A quadcopter's flight camera hangs between two upright side pieces, one each side. Design that side piece, the same for left and right.

- Datum: the lower deck's top face; x runs to the tail from the aircraft's centre.
- The camera pivots on an M2 screw at x = -34, 18.5 mm up. The pilot sets it from level to 40 degrees up, and the screw's friction holds it.
- Some cameras have a second side screw, 1.6 mm thick, 5.2 mm from the pivot. With the camera level it lies almost straight below the pivot, or above it and 25 degrees to the rear. These must tilt too.
- The decks are held 35 mm apart. The lower is 2.5 mm thick, the upper 2 mm. Each has a slot 5.05 x 2.1 mm, long in x, centred at x = -35.5.
- No screws into the decks; no rattle.
- Wires loop behind, from x = -24.
- 4,000 a year.

With slots above and below and no screws allowed, the decks themselves must hold this piece. I rout it from 2 mm phenolic laminate with a 5 mm tab at each end. Shoulder to shoulder it is 35.04 mm, 0.04 more than the decks' spacing, so closing the upper deck clamps it. Routing usually holds only ±0.05 mm, which could use up that nip, so this height needs a finishing pass to ±0.03 mm, and the decks' spacing must be 35 +0/-0.05 mm. At least 0.01 mm of nip is then left. The tabs reach just under 2 mm into the decks. Round reliefs of 0.8 mm radius at their roots let the shoulders seat, where a cutter would otherwise leave a corner.

The body runs from x = -40.5 to -24.5, clear of the wires, with its rear edge hollowed by 3 mm. The pivot hole is 2.2 mm. Round it, two arc slots 1.7 mm wide sweep 40 degrees each, one above and one below, so a camera with a second screw can tilt too. Flat and without countersinks, the piece works on either side.

CAD program (build123d, mm):

```python
"""Camera plate. Lying flat: x as in the aircraft, y up from the lower deck's top face."""

from build123d import *

PLATE_T = 2
M2_CLEAR = 2.2
POST_L = 35  # the decks' spacing
PIVOT_X, PIVOT_H = -34, 18.5
CHEEK_FRONT, CHEEK_BACK, CHEEK_HOLLOW = -40.5, -24.5, 3
TAB_X = -35.5
TAB_L = 5
TAB_RELIEF = 0.8
CHEEK_NIP = 0.04  # the piece is taller than the decks' spacing, so that the upper deck clamps it
ARC_SLOT_R, ARC_SLOT_W, ARC_SLOTS, ARC_SWEEP = 5.2, 1.7, (25, 232), 40  # where each starts; for cameras with a second screw, empty here

front, back, top, r = TAB_X - TAB_L / 2, TAB_X + TAB_L / 2, POST_L + CHEEK_NIP, 0.5
with BuildPart() as plate:
    with BuildSketch():
        with BuildLine():
            ThreePointArc((CHEEK_BACK, r), (CHEEK_BACK - CHEEK_HOLLOW, top / 2), (CHEEK_BACK, top - r))
            Polyline((CHEEK_BACK, top - r), (CHEEK_BACK - r, top), (CHEEK_FRONT, top), (CHEEK_FRONT, 0), (CHEEK_BACK - r, 0), (CHEEK_BACK, r))
        make_face()
        with Locations((TAB_X, top / 2)):
            RectangleRounded(TAB_L, POST_L + 2 * PLATE_T, r)
        # Reliefs at the tabs' roots let the shoulders seat
        with Locations(*[(x, y) for x in (front - TAB_RELIEF, back + TAB_RELIEF) for y in (0, top)]):
            Circle(TAB_RELIEF, mode=Mode.SUBTRACT)
        with Locations((PIVOT_X, PIVOT_H)):
            for start in ARC_SLOTS:
                SlotArc(Edge.make_circle(ARC_SLOT_R, start_angle=start, end_angle=start + ARC_SWEEP), ARC_SLOT_W, mode=Mode.SUBTRACT)
    extrude(amount=PLATE_T)
    with Locations((PIVOT_X, PIVOT_H)):
        Hole(M2_CLEAR / 2)

result = plate.part
```
